- Closes the rod end of a 63.5 mm air cylinder, 6 bar at most, and feeds, cushions and senses its piston.
- Datum: the inner face, on the cylinder's axis. The block is 38.1 mm thick between its neighbours.
- Tube: 69 mm outside, entering 5.5 mm. Its O-ring has a 1.5 mm cord on a 66.7 mm root.
- Four M8 tie bolts on a 56.5 mm square, 7.5 kN each.
- Rod gland: a 24.96 mm spigot, 12 mm long, with an O-ring, from the outer face.
- A 22 mm spear on the piston enters. Its full diameter ends 16 mm inside. Its lip seal is 30 mm outside and 4 mm wide.
- Cushion needle: M10 × 1 head, 6.8 mm sealed body, 28 mm long, kept in by a snap ring and set from the top.
- Air by G3/8 from the top or one side. The side port also takes a switch: 26 mm probe, 1.6 mm range, two M6 screws 35.6 mm apart.
- 1,500 a year, in a welding shop.

The switch sets the width. Spear radius 11, gap 1.1 and probe 26 add up to 38.1 mm, so the block is milled from 76.2 mm square bar. 6061-T6 is ample for 6 bar and cuts fast, and no die is needed.

Both ports stand 16 mm from the inner face, where the spear's full diameter ends. That leaves 16 − 8.33 − 5.5 = 2.2 mm between the port's thread and the tube's seat. The seat is 69.1 mm, which squeezes the O-ring by 20%. Its mouth opens at 20 degrees to about 70.1 mm, so the 69.7 mm ring lands on a cone and not on an edge.

One 25 mm bore right through takes both spear and gland, with the cushion seal's groove 2 mm inside. A 3 mm hole from the inner face meets the needle's bore, which runs on down into the side port. The needle sits 17 mm off centre, which leaves 2 mm to the tie bolt's hole.

The model, in CadQuery:

```python
"""Front block."""

import math
import cadquery as cq

TAP_DRILL = {6: 5, 8: 6.8, 10: 8.5}
DRILL_POINT = 140
LEAD = 0.5  # lead-in chamfer
BLOCK_W, BLOCK_T = 76.2, 38.1
SEAT_OD, SEAT_ID, SEAT_DEPTH = 69.1, 61, 5.5  # groove for the tube's end
RING_LEAD_ANGLE, RING_EDGE = 20, 0.2  # lead-ins for the tube's O-rings and the radius of their edges, ISO 3601-2
SEAT_LEAD_L = 1.4
TIE_SQUARE = 56.5
TIE_HOLE = 8.5
TIE_POINTS = [(y * TIE_SQUARE / 2, z * TIE_SQUARE / 2) for y in (-1, 1) for z in (-1, 1)]
PORT_AT = 16  # from a block's inner face
PORT_D = 16.66
PORT_DRILL = 15.25
PORT_DEPTH = 13
PORT_MOUTH = 17.5
PORT_DRILL_DEPTH = 29  # into the well
SWITCH_SPAN, SWITCH_M, SWITCH_MOUTH = 35.6, 6, 7.6  # screws of an end-block proximity switch
SWITCH_THREAD, SWITCH_DEPTH = 10, 12.5
WELL_D = 25
CUSHION_OD, CUSHION_W, CUSHION_AT = 30, 4, 2  # groove of the cushion seal
NEEDLE_Y = -17
NEEDLE_M = 10
NEEDLE_MOUTH = 10.6
NEEDLE_THREAD, NEEDLE_DRILL, NEEDLE_DRILL_DEPTH, NEEDLE_BORE, NEEDLE_DEPTH = 12, 9, 13.5, 7, 27
NEEDLE_LEAD_D, NEEDLE_LEAD_ANGLE = 8, 30  # lead-in for the needle's O-ring
SNAP_OD = 10.6
SNAP_AT = 1.2
SNAP_GROOVE_W = 0.9
BYPASS_D, BYPASS_Z = 3, 14.5  # from the bore past the needle to the side port


def turned(points):
    """A solid turned about the z axis, from (diameter, z)."""
    profile = cq.Workplane("XZ").polyline([(d / 2, z) for d, z in points]).close()
    return profile.revolve(360, (0, 0, 0), (0, 1, 0))


def hole(*steps, mouth=0, point=True):
    """A hole down from z = 0: steps of (diameter, depth), a 90 degree mouth and the drill's point."""
    first, (last, depth) = steps[0][0], steps[-1]
    mouth = mouth or first + 2 * LEAD
    points, top = [(0, 1), (mouth + 2, 1)], -(mouth - first) / 2
    for d, deep in steps:
        points += [(d, top), (d, -deep)]
        top = -deep
    tip = last / 2 / math.tan(math.radians(DRILL_POINT / 2)) if point else 0
    return turned([*points, (0, -depth - tip)])


def tapped(m, thread, depth, mouth=0):
    return hole((m, thread), (TAP_DRILL[m], depth), mouth=mouth)


def groove(rim, root, z, width):
    """Section of a square groove."""
    return [(rim, z), (root, z), (root, z + width), (rim, z + width)]


def placed(tool, plane, x=0, y=0):
    """The tool at a point of a plane."""
    return tool.val().moved(plane.location * cq.Location((x, y, 0)))


NEEDLE_LEAD_AT = NEEDLE_DRILL_DEPTH + (NEEDLE_DRILL - NEEDLE_LEAD_D) / 2 / math.tan(math.radians(DRILL_POINT / 2))
NEEDLE_LEAD_TIP = NEEDLE_LEAD_AT + NEEDLE_LEAD_D / 2 / math.tan(math.radians(NEEDLE_LEAD_ANGLE))
SEAT_MOUTH = SEAT_OD + 2 * SEAT_LEAD_L * math.tan(math.radians(RING_LEAD_ANGLE))
WELL_MOUTH = [(0, 0), (WELL_D + 2 * LEAD, 0), (WELL_D, -LEAD)]
well = [*WELL_MOUTH, (WELL_D, LEAD - BLOCK_T), (WELL_D + 2 * LEAD, -BLOCK_T), (0, -BLOCK_T)]
seat = [
    (SEAT_ID, 0),
    (SEAT_MOUTH, 0),
    (SEAT_OD, -SEAT_LEAD_L),
    (SEAT_OD, -SEAT_DEPTH),
    (SEAT_ID, -SEAT_DEPTH),
]

inner = cq.Plane(origin=(0, 0, 0), xDir=(0, 1, 0), normal=(-1, 0, 0))
top = cq.Plane(origin=(PORT_AT, 0, BLOCK_W / 2), xDir=(1, 0, 0), normal=(0, 0, 1))
side = cq.Plane(origin=(PORT_AT, -BLOCK_W / 2, 0), xDir=(1, 0, 0), normal=(0, -1, 0))

# block with the tube's seat, the edges of its lead-in rounded
block = (
    cq.Workplane(inner)
    .rect(BLOCK_W, BLOCK_W)
    .extrude(-BLOCK_T)
    .cut(placed(turned(seat), inner))
)
block = (
    block.edges("%CIRCLE")
    .filter(lambda e: e.radius() > SEAT_OD / 2 - 0.01 and e.Center().x < SEAT_DEPTH / 2)
    .fillet(RING_EDGE)
)

# well, cushion groove, tie rod holes and bypass
block = (
    block.cut(placed(turned(well), inner))
    .cut(placed(turned(groove(0, CUSHION_OD, -CUSHION_AT, -CUSHION_W)), inner))
    .copyWorkplane(cq.Workplane(inner))
    .pushPoints(TIE_POINTS)
    .hole(TIE_HOLE)
    .cut(placed(hole((BYPASS_D, PORT_AT), mouth=BYPASS_D), inner, NEEDLE_Y, -BYPASS_Z))
)

# ports
port = hole((PORT_D, PORT_DEPTH), (PORT_DRILL, PORT_DRILL_DEPTH), mouth=PORT_MOUTH)
block = block.cut(placed(port, top)).cut(placed(port, side))

# needle
needle = [
    hole((NEEDLE_M, NEEDLE_THREAD), (NEEDLE_DRILL, NEEDLE_DRILL_DEPTH), mouth=NEEDLE_MOUTH),
    hole((NEEDLE_BORE, NEEDLE_DEPTH)),
    turned([(0, -NEEDLE_LEAD_AT), (NEEDLE_LEAD_D, -NEEDLE_LEAD_AT), (0, -NEEDLE_LEAD_TIP)]),
    turned(groove(0, SNAP_OD, -SNAP_AT, -SNAP_GROOVE_W)),
]
for tool in needle:
    block = block.cut(placed(tool, top, 0, NEEDLE_Y))
block = (
    block.copyWorkplane(cq.Workplane(top))
    .pushPoints([(0, NEEDLE_Y)])
    .hole(BYPASS_D, BLOCK_W / 2)
)

# switch screws
screw = tapped(SWITCH_M, SWITCH_THREAD, SWITCH_DEPTH, SWITCH_MOUTH)
for z in (-SWITCH_SPAN / 2, SWITCH_SPAN / 2):
    block = block.cut(placed(screw, side, 0, z))

result = block
```
